Two of these hold the lower corners of the robot's rear service hatch, one screw each. The hatch comes off often, so its screw needs a captive thread.

Work in one upright plane. The origin is the rear of two M4 threads in the deck, at the deck's top face; the other is 14 mm ahead of it. The deck runs on 28 mm behind the origin. The hatch's inner face leans forward 10° going up, and its M4 screw enters square to that face at 22.3 mm behind the origin and 67.5 mm up. Just below the hatch, at 25 mm up, the rolled edge of the rear panel reaches in to 26.7 mm behind the origin.

Someone will tug the handle before undoing the screws. Count on 50 N backward at each bracket. Dry indoor use; 600 a year.

Bent strip does this job: a foot on the deck, an upright leg, and a top that lies flat against the leaning hatch. The top 26 mm leans at 10°. Below it the leg turns upright. If it ran on down at 10°, it would reach about 29.8 mm behind the origin at the rolled edge and hit it by 3 mm. Upright, it passes 1.6 mm clear.

A tug of 50 N, 64 mm above the bend, gives 3.2 N m. On a strip 20 mm wide and 3.04 mm thick that is 104 MPa, below the 140 MPa or more at which DC01 yields. Steel gives about 0.45 mm there, where aluminium would give three times that.

The foot has two 4.5 mm holes in line. A 5.4 mm hole at the hatch screw takes an M4 clinch nut. The piece is laser cut, bent, tumbled and zinc plated.

The model, in OpenSCAD:

```openscad
// Hatch bracket. x is forward, z up. The brief's origin, the rear thread at the deck's top, is at x = -204, y = 0, z = 580.

$fn = 96;

GAUGE_11 = 3.04;
CLEAR_M4 = 4.5;
CLINCH_M4 = 5.4;  // shank
WALL = 3;
REAR = -274;
LEAN = 6;
HATCH_LEAN = 10;
SHELL_Z = 251;
SEAM_Z = 606;
HATCH_SCREW_Z = 648;
UPPER_TOP = 580;
HATCH_BOLTS = [-204, -190];  // x
WIDTH = 20;

// Directions and points in the side view are [x, z].
up = [sin(HATCH_LEAN), cos(HATCH_LEAN)];
inward = [cos(HATCH_LEAN), -sin(HATCH_LEAN)];

HATCH_AT = [REAR + (SEAM_Z - SHELL_Z) * tan(LEAN), SEAM_Z] + WALL * inward;
HATCH_SCREW_AT = HATCH_AT + up * (HATCH_SCREW_Z - SEAM_Z) / cos(HATCH_LEAN);

knee = HATCH_SCREW_AT - 16 * up;
top = HATCH_SCREW_AT + 10 * up;
front = HATCH_BOLTS[1] + 8;

// Both bends have an inside radius of one thickness.
inside_r = GAUGE_11;
outside_r = inside_r + GAUGE_11;
knee_centre = knee + outside_r * [1, -tan(HATCH_LEAN / 2)];
heel_centre = [knee[0] + outside_r, UPPER_TOP + outside_r];

function arc(centre, r, from, to, steps = 24) =
    [for (i = [0:steps]) let (a = from + (to - from) * i / steps)
        centre + r * [cos(a), sin(a)]];

// The section of the folded strip.
module folded() {
    polygon(concat(
        [top],
        arc(knee_centre, outside_r, 180 - HATCH_LEAN, 180),
        arc(heel_centre, outside_r, 180, 270),
        [[front, UPPER_TOP], [front, UPPER_TOP + GAUGE_11]],
        arc(heel_centre, inside_r, 270, 180),
        arc(knee_centre, inside_r, 180, 180 - HATCH_LEAN),
        [top + GAUGE_11 * inward]
    ));
}

// Through hole along z.
module pierce(d, reach = 10) {
    cylinder(d = d, h = 2 * reach, center = true);
}

difference() {
    rotate([90, 0, 0])
        linear_extrude(WIDTH, center = true)
            folded();

    translate([HATCH_SCREW_AT[0], 0, HATCH_SCREW_AT[1]])
        rotate([0, HATCH_LEAN - 90, 0])
            pierce(CLINCH_M4);

    for (x = HATCH_BOLTS)
        translate([x, 0, UPPER_TOP])
            pierce(CLEAR_M4);
}
```
